Please design the left-hand skin, seen from the forks, of a driverless forklift's body; 40 a year. x runs back from the body's front face, y out from the truck's middle, z up from the floor. The outside lies at y = 550 mm.

- Roof: joins at y = 420, z = 1600, over a 40° shoulder.
- Back panel: joins at x = 1210, y = 480.
- Wheel nose: reaches x = -260 and in to y = 372; 335 high, sloping down at 40° ahead of x = -130. A separate cover, welded in, closes its top and slope.
- Doors: z = 341 to 1249, at x = 0 to 547 and 711 to 1089, with 2.5 gaps.
- Hood: its edge is level at z = 1295 behind x = 830 and rises forward from there at 50°.
- Chassis bosses, M10: x = 630, z = 412 and 900, ending at y = 547.
- Charging plate at x = 300, z = 200: a 90 mm way and two M6 fixings 190 apart.
- Control tray, 200 × 110 inside, at x = 300, z = 1400.
- Plugs in 16 mm holes: x = 630, z = 508 and 994; x = -20, z = 160.
- A bumper rail below tops out at z = 85.

Expect knocks from carts.

The rear door, charger and tray locate from this skin, and the front door has to match its opening, so I make it one sheet of 3 mm DC01. Laid flat it measures about 1685 × 1585 mm, too much for 1500 mm wide stock, so the sheet has to be ordered at least 1600 mm wide. The laser cuts every opening in one setting, and the nose, shoulder and rear corner are then bent. The corners have outside radii of 30 mm at the nose and 40 mm at the shoulder and rear.

The door openings leave a pillar 159 mm wide between them, which takes the two chassis screws. Their holes are 13 mm for M10, because skin and chassis are separate weldments and need about 1.5 mm of float all round. The front opening runs out at x = 0, where the front panel closes it.

The lower edge stands at z = 88, 3 mm over the bumper rail. Three millimetres is thin for an M6 thread, so the charging plate gets 8.7 mm holes for clinch nuts. The tray's opening is 198 × 108 mm, so the skin laps its edge by 1 mm.

The model, in CadQuery:

```python
"""Far side panel."""

import math
import cadquery as cq

WIDE = {5: 6.6, 8: 10.5, 10: 13}  # holes that take up the tolerance between two weldments
CLINCH_HOLE = 8.7
LENGTH, HALF, HEIGHT = 1210, 550, 1600
SKIN, SKIN_FOOT = 3, 88
CORNER_R, NOSE_R, SHOULDER_R = 40, 30, 40
SHOULDER_Z, SLOPE = 1518, 40  # shoulders and noses slope at the same angle
SHOULDER_Y = HALF - (HEIGHT - SHOULDER_Z) / math.tan(math.radians(SLOPE))
DECK_HALF, REAR_HALF = 420, 480  # where the deck and the rear panel meet the sides
NOSE_X, NOSE_KNEE, NOSE_Z, NOSE_Y = -260, -130, 335, 372
PILLAR_X, PILLAR_SCREW_Z, PLUG_Z = 630, (412, 900), (508, 994)
NOSE_PLUG, PLUG_D = (-20, 160), 16
STOP_TRAY = (200, 110, 26)
SIDE_TRAY_AT = (300, 1400)
CHARGE_AT = (300, 200)
CHARGE_PITCH = 190
CHARGE_HOLE = 90
DOOR_Z = (341, 1249)
DOOR_GAP = 2.5
FRONT_DOOR, REAR_DOOR = (0, 547), (711, 1089)
HOOD_X, HOOD_Z, HOOD_SLANT = 830, 1295, 50  # where the slanted edge meets the level one

seam = SHOULDER_Z - 40
low, high = DOOR_Z[0] - DOOR_GAP, DOOR_Z[1] + DOOR_GAP
front, rear = NOSE_X + NOSE_R, LENGTH - CORNER_R
slope = math.tan(math.radians(SLOPE))


def hood_edge(z):
    """Where the slanted cut for the hood is at the height z."""
    return HOOD_X - (z - HOOD_Z) / math.tan(math.radians(HOOD_SLANT))


def nose_edge(x):
    """The height of the sloping top of the nose at x."""
    return NOSE_Z + (x - NOSE_KNEE) * slope


def skin(face):
    """The sheet that lies inside an outer face."""
    return cq.Solid.makeSolid(face.thicken(-SKIN).Shells()[0])


# solid forms whose outer faces give the shoulder and the nose
shoulder = (
    cq.Workplane("YZ")
    .polyline([(DECK_HALF, seam), (HALF, seam), (HALF, SHOULDER_Z), (SHOULDER_Y, HEIGHT), (DECK_HALF, HEIGHT)])
    .close()
    .extrude(LENGTH)
    .edges("|X")
    .filter(lambda e: e.Center().y > DECK_HALF + 1 and e.Center().z > seam + 1)
    .fillet(SHOULDER_R)
    .intersect(
        cq.Workplane("XZ")
        .polyline([(0, seam), (hood_edge(seam), seam), (hood_edge(HEIGHT), HEIGHT), (0, HEIGHT)])
        .close()
        .extrude(LENGTH, both=True)
    )
)
nose = (
    cq.Workplane("XY", origin=(NOSE_X, NOSE_Y, SKIN_FOOT))
    .box(-NOSE_X, HALF - NOSE_Y, NOSE_Z - SKIN_FOOT, centered=False)
    .edges("|Z and <X and >Y")
    .fillet(NOSE_R)
    .cut(
        cq.Workplane("XZ")
        .polyline([(NOSE_X, nose_edge(NOSE_X)), (NOSE_KNEE, NOSE_Z), (NOSE_X, NOSE_Z)])
        .close()
        .extrude(LENGTH, both=True)
    )
)
outside = [
    f for f in shoulder.faces().vals()
    if abs(f.normalAt().x) < 0.01 and f.normalAt().y > -0.01 and f.normalAt().z > -0.01
]
outside += [f for f in nose.faces().vals() if abs(f.normalAt().z) < 0.01 and f.normalAt().x < -0.01]

# the flat of the side with its door openings
side = (
    cq.Workplane("XZ", origin=(0, HALF, 0))
    .polyline([
        (front, SKIN_FOOT), (rear, SKIN_FOOT), (rear, HOOD_Z), (HOOD_X, HOOD_Z),
        (hood_edge(seam), seam), (0, seam), (0, high), (FRONT_DOOR[1] + DOOR_GAP, high),
        (FRONT_DOOR[1] + DOOR_GAP, low), (0, low), (0, NOSE_Z), (NOSE_KNEE, NOSE_Z),
        (front, nose_edge(front)),
    ])
    .close()
    .extrude(SKIN)
    .pushPoints([(sum(REAR_DOOR) / 2, (low + high) / 2)])
    .rect(REAR_DOOR[1] - REAR_DOOR[0] + 2 * DOOR_GAP, high - low)
    .cutBlind(SKIN)
    .pushPoints([(PILLAR_X, z) for z in PILLAR_SCREW_Z])
    .circle(WIDE[10] / 2)
    .cutBlind(SKIN)
    .pushPoints([(PILLAR_X, z) for z in PLUG_Z] + [NOSE_PLUG])
    .circle(PLUG_D / 2)
    .cutBlind(SKIN)
)
for face in outside:
    side = side.union(cq.Workplane(obj=skin(face)))

# the rear corner
corner = (
    cq.Workplane("XY", origin=(0, 0, SKIN_FOOT))
    .moveTo(rear - 5, HALF)
    .lineTo(rear, HALF)
    .tangentArcPoint((LENGTH, HALF - CORNER_R), relative=False)
    .lineTo(LENGTH, REAR_HALF)
    .lineTo(LENGTH - SKIN, REAR_HALF)
    .lineTo(LENGTH - SKIN, HALF - CORNER_R)
    .tangentArcPoint((rear, HALF - SKIN), relative=False)
    .lineTo(rear - 5, HALF - SKIN)
    .close()
    .extrude(HOOD_Z - SKIN_FOOT)
)
side = side.union(corner)

# openings for the stop tray and the charging socket
tray = cq.Sketch().rect(STOP_TRAY[0] - 2, STOP_TRAY[1] - 2).vertices().fillet(5)
openings = (
    cq.Workplane("XZ", origin=(0, HALF, 0))
    .pushPoints([SIDE_TRAY_AT])
    .placeSketch(tray)
    .extrude(SKIN)
)
sockets = (
    cq.Workplane("XZ", origin=(CHARGE_AT[0], HALF, CHARGE_AT[1]))
    .circle(CHARGE_HOLE / 2)
    .pushPoints([(-CHARGE_PITCH / 2, 0), (CHARGE_PITCH / 2, 0)])
    .circle(CLINCH_HOLE / 2)
    .extrude(SKIN)
)

result = side.cut(openings).cut(sockets)
```
